A bought lidar scanner has to be mounted inside a mobile robot so that its heading stays put when it is taken out and refitted. Design the piece between scanner and frame. Datum: scanner axis, x forward, z = 0 at the tops of the standoffs.

- Scanner: 76 mm across, 0.18 kg, flat base at z = 2, with M3 threads 6 mm deep at (±19.8, ±19.8).
- Frame: four M3 standoffs at x = -21 and 29, y = ±43.
- Two 3 mm pins rise from the frame at (4, ±43).
- Heading must repeat within 0.15 degrees.
- Load: the scanner's weight, and about 1 N sideways in a hard stop.
- Room: x from -32 to 44, y within ±56. Below, 6 mm down to the frame, where a flat cable passes.
- Dry indoor air, 1,500 a year.

The heights leave exactly 2 mm between standoffs and scanner, so this is a flat plate of 2 mm sheet. The loads are about 2 N and set nothing.

Heading is the real task. The screws pass through 3.4 mm holes and cannot hold it, so the pins do: a 3.1 mm round hole at (4, -43) and a slot of the same width, running along y, at (4, 43). With 0.1 mm of play over 86 mm, the plate can turn by 0.07 degrees either way, so two fittings differ by at most 0.13 degrees. That holds only at nominal size: laser-cut holes can come out 0.05 mm wider, and 0.15 mm of play gives 0.1 degrees either way, or 0.2 between two fittings, which misses the 0.15. The play alone is therefore not good enough, and the plate must be turned against its pins the same way each time. It then stops at the same heading, whatever the play. The slot takes up any error in the distance between the pins.

I choose 5052 aluminium because it needs no paint, which would fill the pin holes. All holes and the 62 x 98 mm outline come from one laser cut, and tumbling removes the burrs. The scanner is screwed on from below first and stays on the plate at service, because its own screws have play. The plate is then lowered over the pins, turned clockwise (seen from above) until they stop it, and held there while its four screws are tightened.

CAD program (OpenSCAD, mm):

```openscad
// Lidar plate.

$fn = 96;

pilot_play = 0.1;  // of every locating hole and slot
slot_play = 0.8;

sheet = 2;
m3_clear = 3.4;
dowel_d = 3;
lidar_x = 70;
lidar_pcd = 56;
lidar_plate = [62, 98];
lidar_plate_r = 5;
lidar_plate_x = 74;
lidar_pillars = [50, 86];
eps = 0.01;

module pilot_hole(d) {
    circle(d = d + pilot_play);
}

module pilot_slot(d, turn = 0) {
    rotate(turn)
        hull()
            for (i = [-1, 1])
                translate([i * slot_play / 2, 0])
                    circle(d = d + pilot_play);
}

module lidar_plate_outline() {
    offset(r = lidar_plate_r)
        square([lidar_plate.x - 2 * lidar_plate_r, lidar_plate.y - 2 * lidar_plate_r], center = true);
}

module lidar_plate_holes() {
    // pillar screws and dowels, about the middle of the plate
    translate([lidar_plate_x - lidar_x, 0]) {
        for (i = [-1, 1], j = [-1, 1])
            translate([i * lidar_pillars.x / 2, j * lidar_pillars.y / 2])
                circle(d = m3_clear);
        translate([0, -lidar_pillars.y / 2])
            pilot_hole(dowel_d);
        translate([0, lidar_pillars.y / 2])
            pilot_slot(dowel_d, 90);
    }

    // lidar screws, about the lidar's axis
    for (k = [0:3])
        rotate(45 + 90 * k)
            translate([lidar_pcd / 2, 0])
                circle(d = m3_clear);
}

difference() {
    linear_extrude(sheet)
        translate([lidar_plate_x - lidar_x, 0])
            lidar_plate_outline();
    translate([0, 0, -eps])
        linear_extrude(sheet + 2 * eps)
            lidar_plate_holes();
}
```
